In a rail cart's brake, this piece carries the push from a rocker down to a sprung shoe. Heights are from the rail's face with the brake off.

- It slides in a 28 mm bore in a coated aluminium block, from 30 to 66 mm, and moves down 4.5 mm.
- A disc spring stack, 25 mm across, presses up on it at 39.4 mm with up to 2,780 N.
- The shoe's 12 mm stem enters from below and rises to 80.7 mm. It moves 3.6 mm further in as the springs are squeezed. A 5 mm cross pin at 74 mm holds it.
- A return spring, 30 mm inside and 36 mm outside, stands on the block and needs a seat at 106 mm.
- An M10 adjusting screw with a lock nut enters from above. The piece must be held while the nut is tightened.
- The shoe drags sideways with 1,250 N.
- Vacuum. Eight a year.

The shoe's drag tries to cock this piece in its bore, so the sliding pair matters most. I turn it from phosphor bronze to run against the coated aluminium, at 27.9 mm in the 28 mm bore. With the brake on, 31 mm of its length is guided.

A head 38 mm across and 8 mm thick gives the return spring its seat and covers the spring's full 36 mm. The flat lower end takes the disc springs.

The stem's hole is reamed to 45.6 mm, which leaves room above the stem when the springs are fully squeezed. From the other end, 16 mm of M10 thread takes the adjusting screw. The cross hole is reamed slightly under 5 mm, so that the pin stays in the tappet while the stem moves on it. A 4 mm hole in the head's rim takes a bar that holds the tappet while the nut is tightened.

The model, in build123d:

```python
"""Tappet. z = 0 is its lower end, 39.4 above the rail's face with the brake off. RAIL_Z, SHOE_Z and the TAPPET heights count from the ground, 700 below that face."""

import math
from build123d import *

CASTER_H = 340
PAD_T = 20
BOX_H = 140
BOX_Z = CASTER_H + PAD_T
RAIL_H = 200
RAIL_Z = BOX_Z + BOX_H + RAIL_H
TAPPET_D = 28
TAPPET_TOP = 814
TAPPET_HEAD_T = 8
TAPPET_PIN_Z = 774
SHOE_D = 38
SHOE_GAP = 1
LINING_T = 8
SHOE_T = 7
SHOE_STEM_D = 12
STACK_H = 23.4
SHOE_Z = RAIL_Z + SHOE_GAP + LINING_T
TAPPET_Z = SHOE_Z + SHOE_T + STACK_H
FREE_RUN = 0.1
TIGHT = {d: round(d - (0.02 if d < 20 else 0.04), 2) for d in (3, 4, 5, 6, 8, 10, 12, 20)}  # undersize reamers for dowels
LEAD = 0.5  # lead-in chamfer
PITCH = {4: 0.7, 5: 0.8, 6: 1, 8: 1.25, 10: 1.5, 12: 1.75}
TAP_DRILL = {4: 3.3, 5: 4.2, 6: 5, 8: 6.8, 10: 8.5, 12: 10.2}
POINT = 0.3  # a drill's point, in diameters
X = Vector(1, 0, 0)
Z = Vector(0, 0, 1)


def outline(points, plane=Plane.XY):
    """A closed sketch through corners (x, y) or (x, y, r): r rounds that corner, a negative r chamfers it."""
    spots, corners, edges = [Vector(*p[:2]) for p in points], [], []
    for k, p in enumerate(points):
        r, here = p[2] if len(p) > 2 else 0, spots[k]
        back, on = (spots[k - 1] - here).normalized(), (spots[(k + 1) % len(spots)] - here).normalized()
        half = math.radians(back.get_angle(on)) / 2
        reach = r / math.tan(half) if r > 0 else -r
        middle = here + (back + on).normalized() * (r / math.sin(half) - r) if r > 0 else None
        corners.append((here + back * reach, middle, here + on * reach))
    for (a, middle, b), following in zip(corners, corners[1:] + corners[:1]):
        if (a - b).length > 1e-6:
            edges.append(Edge.make_three_point_arc(a, middle, b) if middle is not None else Edge.make_line(a, b))
        if (following[0] - b).length > 1e-6:
            edges.append(Edge.make_line(b, following[0]))
    face = Face(Wire(edges))
    return plane * (face if face.normal_at().Z > 0 else -face)


def section(points):
    """Half the section (r, z) of a piece that is turned about Z."""
    return outline(points, Plane.XZ)


def along(point, way):
    """A place at a point, with its z along a way."""
    return Plane(Vector(*point), z_dir=way).location


def sink(points, out, steps):
    """Cuts a round hole of steps (diameter, depth) at each point of a face that looks along out."""
    rim = [(0, -steps[0][1]), *[(d / 2, -depth) for d, depth in steps], *([(0, -steps[-1][1])] if steps[-1][0] else [])]
    tool = Solid.revolve(section(rim), 360, Axis.Z)
    add([along(p, out) * tool for p in points], mode=Mode.SUBTRACT)


def holes(points, out, d, depth, blind=False, above=0):
    sink(points, out, [(d, -above), (d, depth), *([(0, depth + POINT * d)] if blind else [])])


def pin_holes(points, out, d, depth):
    """Blind reamed holes: the drill goes on 2 beyond."""
    core = round(d - 0.2, 1)
    sink(points, out, [(d + 2 * LEAD, 0), (d, LEAD), (d, depth), (core, depth), (core, depth + 2), (0, depth + 2 + POINT * core)])


def thread_steps(m, depth):
    core, drilled = TAP_DRILL[m], depth + round(3 * PITCH[m])
    return [(m, depth), (core, depth), (core, drilled), (0, drilled + POINT * core)]


def tapped(points, out, m, depth):
    sink(points, out, [(m, 0), *thread_steps(m, depth)])


TAPPET_THREAD = 16

r, top = (TAPPET_D - FREE_RUN) / 2, TAPPET_TOP - TAPPET_Z
with BuildPart() as tappet:
    revolve(section([(0, 0), (r, 0, -LEAD), (r, top - TAPPET_HEAD_T), (SHOE_D / 2, top - TAPPET_HEAD_T), (SHOE_D / 2, top, -LEAD), (0, top)]), Axis.Z)
    pin_holes([(0, 0, 0)], -Z, SHOE_STEM_D, TAPPET_PIN_Z - TAPPET_Z + 11)
    tapped([(0, 0, top)], Z, 10, TAPPET_THREAD)
    holes([(r, 0, TAPPET_PIN_Z - TAPPET_Z)], X, TIGHT[5], 2 * r, above=1)
    holes([(SHOE_D / 2, 0, top - TAPPET_HEAD_T / 2)], X, 4, 10, blind=True)  # for a tommy bar, while the lock nut is drawn up

result = tappet.part
```
